Spinning at 6,000 rpm under a levee mower's motor, this part carries two doubled nylon cords, 2.4 mm thick, which leave it on opposite sides through brass eyelets of 5 mm outside diameter and cut a 230 mm circle. Heights count from the underside of a steel plate, 104 mm across and 2 mm thick, with M4 threads on an 88 mm circle: a centring washer of 39.97 mm diameter fills the 4 mm below it, the cords leave 6.5 mm above it, and so does a 6 mm bar that is pushed in from the side to lock the spindle; the motor's drum begins 14 mm above, and a still-standing cup 124 mm across begins 6 mm below, its top open from 38 to 112 mm across, which leaves room for the 2.2 mm high heads of the M4 screws. Stones and wet grass hit it, and 20 are needed a year.

At this speed the part must run true, so it is turned, with rim, recess and 40 mm bore cut in one chucking. The washer then centres it by the bore, and four screws only hold it to the plate. A mould would not pay at 20 a year. Acetal turns well, is tough and does not rust.

The dish is 128 mm across and 16 mm high, with a 4 mm floor level with the washer and a 5 mm rim. It stays 2 mm clear of both drum and cup. Each cord weighs about 0.7 g and pulls with roughly 22 N. The rim's own spin adds only about 2 MPa.

Each cord has two 5 mm eyelet holes, 16 degrees apart, so its bight lies against the rim inside and needs no knot. The pairs face each other, for balance. Two 6.5 mm holes between them let the locking bar through.

CAD program (build123d, mm):

```python
"""Cutter dish. The washer centres it, and four screws hold it to the plate. The cords leave through eyelets in its rim. z points up, and z = 0 lies 44 mm above the plate's underside."""

from math import cos, radians, sin
from build123d import *

CLEAR = {3: 3.4, 4: 4.5, 5: 5.5, 6: 6.6, 8: 9}  # clearance holes by thread
LEAD_IN = 0.5
SHEET = 2
BELL_LOW = -30
FLANGE_D = 40
FLANGE_T = 12
DISH_D, DISH_TOP, DISH_WALL, DISH_FLOOR, DISH_BAND, DISH_STEP, DISH_BEVEL = 128, -32, 5, 4, 10, 1, 3
DISH_PCD = 88
CORD_Z = -37.5
CORD_SPREAD = 8
EYELET_D = 5
LOCK_D = 6
CUTTER_PLATE_Z = BELL_LOW - FLANGE_T - SHEET
DISH_Z = CUTTER_PLATE_Z - DISH_FLOOR
DOWN = (Align.CENTER, Align.CENTER, Align.MAX)


def polar(r, angle, centre=(0, 0)):
    return centre[0] + r * cos(radians(angle)), centre[1] + r * sin(radians(angle))


def circle_of(pcd, count, start=45):
    return [polar(pcd / 2, start + k * 360 / count) for k in range(count)]


def outline(points, plane=Plane.XZ):
    with BuildSketch(plane) as sketch:
        Polygon(*points, align=None)
    return sketch.sketch


def rims(part, z, *diameters):
    """The round edges of these diameters at height z."""
    return [e for e in part.edges().filter_by(GeomType.CIRCLE) if abs(e.arc_center.Z - z) < 1e-4 and any(abs(2 * e.radius - d) < 1e-4 for d in diameters)]


def radial(r, turn):
    """A place in the cords' plane, with z pointing away from the spindle."""
    return Rot(0, 0, turn) * Pos(r, 0, CORD_Z) * Rot(0, 90, 0)


SIGNS = (-1, 1)
CORD_TURNS, LOCK_TURNS = (0, 180), (90, 270)
EYELET_TURNS = [turn + s * CORD_SPREAD for turn in CORD_TURNS for s in SIGNS]

r, band = DISH_D / 2, DISH_TOP - DISH_BAND
section = [(FLANGE_D / 2, DISH_Z), (r - DISH_STEP - DISH_BEVEL, DISH_Z), (r - DISH_STEP, DISH_Z + DISH_BEVEL), (r - DISH_STEP, band), (r, band), (r, DISH_TOP),
           (r - DISH_WALL, DISH_TOP), (r - DISH_WALL, CUTTER_PLATE_Z), (FLANGE_D / 2, CUTTER_PLATE_Z)]
with BuildPart() as dish:
    revolve(outline(section))
    chamfer(rims(dish.part, DISH_TOP, DISH_D, DISH_D - 2 * DISH_WALL) + rims(dish.part, DISH_Z, FLANGE_D), LEAD_IN)
    with Locations(*circle_of(DISH_PCD, 4)):
        Hole(CLEAR[4] / 2, DISH_D)
    for d, turns in ((EYELET_D, EYELET_TURNS), (LOCK_D + 0.5, LOCK_TURNS)):
        with Locations(*[radial(r, turn) for turn in turns]):
            Cylinder(d / 2, 2 * DISH_WALL, align=DOWN, mode=Mode.SUBTRACT)

result = dish.part
```
